This piece joins a thigh-mounted drive to two knee hinges. Datum: knee axis and leg mid-plane.

The drive's flat back, up to 93 mm wide and 6 to 114.5 mm above the axis, bears on your front face, 53 mm ahead of the axis. So does its lug, 24 mm wide, which goes on up to 140 mm and takes the top four screws. With x to the right as seen from the front, M3 screws enter from the leg side at (x, height) (±22, 12.5), (-22, 72), (±18, -0.5), (±7, 121) and (±7, 135), plus three on a 19 mm circle about (16.5, 55.5) at 60, 180 and 300°.

Flat hinge discs, 50.8 mm across with a 29 mm hub, bear on your outer side faces, 141 mm apart. Each has three M3 screws at radius 11.3 mm (0, 120, 240°, from rearward going up), a 2.5 mm dowel at 60°, and a turning 9 mm washer at its centre. Three more screw heads, 3.8 mm across, stand 2 mm out of its back at radius 22.4 mm (76, 115 and 228°): keep clear of them.

Each hinge twists you with 5 N m at every stride. A strap pulls the top four screws rearward with 308 N. Padding lies inside; expect sweat.

The loads run from two hinges round to one front plate, so I make it a single strip with no joints. It is 3 mm 7075-T6, laser-cut flat and rolled to a 42.5 mm mid-line radius at each side. That is 14 times the thickness, gentle enough for this hard temper.

The arms are lowest, 22 mm, beside the front plate. There 5 N m gives about 3 × 5,000/(22 × 3²) = 76 MPa in shear, repeated at every step, which is why I want the stronger alloy.

The front tongue stays whole, about 53 mm wide and up to 140 mm high, because the strap's pull enters at its top. The ends are 33 mm high, enough to back the hubs and still 1.9 mm clear of the discs' outer screw heads, with a 12.5 mm eye round the turning washer. The bend begins 9 mm ahead of the axis, so the front 5.5 mm of each hub stands off by up to 0.35 mm; all three hub screws clamp on the flat.

The screw and dowel holes are drilled in a jig after rolling, so that bending errors do not shift the hinges. M3 countersinks on the leg side keep the heads flush under the padding. Black anodising resists sweat.

CAD program (build123d, mm):

```python
"""Frame."""

import math
from build123d import *

SIDE = 70.5  # mid-plane to the frame's outer face; the planes RIGHT and LEFT count Z outward from there, Y up
MODULE_BACK = -53  # the drive's back; the plane MODULE counts Z forward from there, Y up
SPOTS = {2: (0.4, 2.2, 4.5), 2.5: (0.45, 2.7, 5.6), 3: (0.5, 3.4, 6.7), 4: (0.7, 4.5, 9)}  # ISO metric: pitch, clearance hole, ISO 10642 countersink
FRAME_T, FRAME_FLAT, FRAME_BEND, FRAME_TOP = 3, 26.5, 42.5, 140
FRAME_FRONT = MODULE_BACK + FRAME_T / 2
BEND_CENTRE = (FRAME_FLAT, FRAME_FRONT + FRAME_BEND)
FRAME_PATH = ((0, FRAME_FRONT, 0), (FRAME_FLAT, 0), (FRAME_BEND, 90), (30, 0))
FRAME_KNEE = FRAME_FLAT + FRAME_BEND * math.pi / 2 - BEND_CENTRE[1]  # along the blank to the knee axis
FRAME_EDGE = [(-1, -5.5), (24, -5.5, 4), (32, 2, 6), (58, 1, 60), (82, -12, 20), (FRAME_KNEE - 9, -12, 6), (FRAME_KNEE - 4, -16.5, 8), (FRAME_KNEE + 16.5, -16.5, 16),
              (FRAME_KNEE + 16.5, 16.5, 16), (88, 16.5, 30), (56, 24, 60), (FRAME_FLAT - 0.2, 24, 8), (FRAME_FLAT - 0.2, FRAME_TOP, 10), (-1, FRAME_TOP)]  # its tongue is whole, for it takes the upper strap's pull
FRAME_EYE = 12.5  # room for the knee screw
YOKE_SCREWS = [(x, y) for y in (121, 135) for x in (7, -7)]
FRAME_SCREWS = [(22, 12.5), (-22, 12.5), (-22, 72)]
MOTOR_AT = (16.5, 55.5)
MOTOR_PCD = 19


def polar(radius, angle, about=(0, 0)):
    return about[0] + radius * math.cos(math.radians(angle)), about[1] + radius * math.sin(math.radians(angle))


MOTOR_SCREWS = [polar(MOTOR_PCD / 2, a, MOTOR_AT) for a in (60, 180, 300)]
HUB_SCREWS, HUB_DOWEL, DOWEL_D = [polar(11.3, a) for a in (0, 120, 240)], polar(11.3, 60), 2.5
WRAP_SCREWS = [(18, -0.5), (-18, -0.5)]


def outline(corners, plane=Plane.XY):
    """A face through corners (x, y), or (x, y, radius) where one is rounded; (x, y, None) is a point on an arc between its neighbours."""
    edges, marks = [], []
    for k, corner in enumerate(corners):
        p = Vector(*corner[:2])
        if len(corner) < 3 or not corner[2]:
            marks.append((p, len(corner) > 2 and corner[2] is None))
            continue
        a, b = ((Vector(*corners[(k + step) % len(corners)][:2]) - p).normalized() for step in (-1, 1))
        half = math.acos(a.dot(b)) / 2
        marks += [(p + a * (corner[2] / math.tan(half)), False), (p + (a + b).normalized() * (corner[2] / math.sin(half) - corner[2]), True), (p + b * (corner[2] / math.tan(half)), False)]
    for k, (p, on_arc) in enumerate(marks):
        q, next_on_arc = marks[(k + 1) % len(marks)]
        if on_arc:
            edges.append(Edge.make_three_point_arc(marks[k - 1][0], p, q))
        elif not next_on_arc and (q - p).length > 1e-6:
            edges.append(Edge.make_line(p, q))
    face = Face(Wire(edges))
    return plane * (face if face.normal_at().Z > 0 else -face)


def level(z):
    return Plane.XY.offset(z)


def turned(profile):
    return Solid.revolve(outline(profile, Plane.XZ), 360, Axis.Z)


def sunk(d, depth):
    """A clearance hole with an ISO 10642 countersink at z = 0."""
    _, hole, head = SPOTS[d]
    return turned([(0, 0), (head / 2, 0), (hole / 2, (hole - head) / 2), (hole / 2, -depth), (0, -depth)])


def facing(points, z, up=True):
    """Places on the level z, for holes that start there and go down (or up)."""
    return [Location((*p, z), (0 if up else 180, 0, 0)) for p in points]


def run_length(step):
    return step[0] * abs(math.radians(step[1])) if step[1] else step[0]


def walk(path, s, offset=0):
    """The place and heading at s along a path, offset to its left."""
    x, y, heading = path[0]
    for k, (size, angle) in enumerate(path[1:], 2):
        length = run_length((size, angle))
        part = s if k == len(path) else min(s, length)
        if angle:
            way = math.copysign(90, angle)
            centre = polar(size, heading + way, (x, y))
            heading += angle * part / length
            x, y = polar(size, heading - way, centre)
        else:
            x, y = polar(part, heading, (x, y))
        s -= part
    return (*polar(offset, heading + 90, (x, y)), heading)


def strip(path, right, left, plane=Plane.XY):
    """The edge view of a strip that lies between two offsets of a path."""
    stations, s = [(0,)], 0
    for step in path[1:]:
        stations += [(s + run_length(step) / 2, None)] * bool(step[1]) + [(s := s + run_length(step),)]
    return outline([(*walk(path, s, offset)[:2], *arc) for offset, way in ((right, 1), (left, -1)) for s, *arc in stations[::way]], plane)


def wrapped(path, right, left, corners):
    """The strip along a path, trimmed square to its faces to an outline that is drawn in the flat (along the path, height)."""
    flat = outline(corners)
    box, faces = flat.bounding_box(), []
    for edge in flat.edges():
        count = max(4, int(edge.length / 1.5))
        points = [edge.position_at(k / count) for k in range(count + 1)]
        rails = [Edge.make_spline([Vector(*walk(path, p.X, offset)[:2], p.Y) for p in points], parameters=list(range(count + 1))) for offset in (right - 1, left + 1)]
        faces.append(Face.make_surface_from_curves(*rails))
    blank = Solid.extrude(strip(path, right, left, level(box.min.Y - 5)), (0, 0, box.size.Y + 10))
    return next(s for s in blank.split(Shell(faces), keep=Keep.ALL) if s.bounding_box().size.Z < box.size.Y + 1 and s.bounding_box().min.Z > box.min.Y - 1)


MODULE = Plane((0, MODULE_BACK, 0), x_dir=(1, 0, 0), z_dir=(0, -1, 0))
RIGHT, LEFT = (Plane((s * SIDE, 0, 0), x_dir=(0, s, 0), z_dir=(s, 0, 0)) for s in (1, -1))

with BuildPart() as frame:
    add(wrapped(FRAME_PATH, -FRAME_T / 2, FRAME_T / 2, FRAME_EDGE))
    with Locations(*[RIGHT.location * place for place in facing(HUB_SCREWS, -FRAME_T, up=False)]):
        add(sunk(3, FRAME_T), mode=Mode.SUBTRACT)
    with BuildSketch(RIGHT):
        Circle(FRAME_EYE / 2)
        with Locations(HUB_DOWEL):
            Circle((DOWEL_D + 0.03) / 2)
    extrude(amount=-FRAME_T, mode=Mode.SUBTRACT)
    mirror(about=Plane.YZ)
    with Locations(*[MODULE.location * place for place in facing(FRAME_SCREWS + MOTOR_SCREWS + WRAP_SCREWS + YOKE_SCREWS, -FRAME_T, up=False)]):
        add(sunk(3, FRAME_T), mode=Mode.SUBTRACT)

result = frame.part
```
